- Four of these carry a gauge's coil movement above its circuit board and connect the windings; 200,000 a year.
- Datum: top of the board.
- Board: 1.6 thick, plated for solder, hole Ø1.3.
- Movement: plastic pillars whose ends must stand 4.0 above the board, each with a Ø1.185 hole 5 deep.
- Winding ends of 0.1 mm enamelled copper are wrapped on the pin between board and pillar, and soldered.
- Movement, dial and shield weigh about 25 g and shake at up to 10 g.
- Current is under 0.1 A.
- The pin must hold in the plastic before it is soldered.

The pin has to take solder at two places and hold in plastic at a third. Tinned brass C260 does this, cold headed from Ø1.2 wire.

It reaches 9 mm above the board: 4 to the pillar and 5 inside it, where a knurl grips the slightly smaller hole. The model leaves the knurl out: its crests stand 0.05 to 0.1 proud of the Ø1.2 drawn. Below, 2.6 mm passes the 1.6 board and leaves 1 mm for the solder joint. Both ends are rounded 0.2 to find their holes.

A collar, Ø2.2 × 0.6, is upset in one blow. It cannot enter the Ø1.3 hole, so it sets the movement's height without a jig. Above it 3.4 mm of bare pin is left for the wire.

Strength is no issue. At 10 g the 25 g load is 2.5 N, or 0.6 N a pin. Held at both ends over 3.4 mm, that sideways load bends the pin with about 1 N·mm, some 6 MPa.

The model, in CadQuery:

```python
"""Coil pin, drawn without the knurl on its upper end."""

import cadquery as cq

BOARD_T = 1.6
PIN_D = 1.2
PIN_L = 9
PIN_COLLAR_D = 2.2


def collared_pin(above, below):
    pin = (
        cq.Workplane("XY", origin=(0, 0, -below))
        .circle(PIN_D / 2)
        .extrude(above + below)
        .faces("<Z or >Z")
        .edges()
        .fillet(0.2)
    )
    collar = (
        cq.Workplane("XY")
        .circle(PIN_COLLAR_D / 2)
        .extrude(0.6)
        .faces(">Z")
        .edges()
        .fillet(0.2)
    )
    return pin.union(collar)


result = collared_pin(PIN_L, BOARD_T + 1)
```
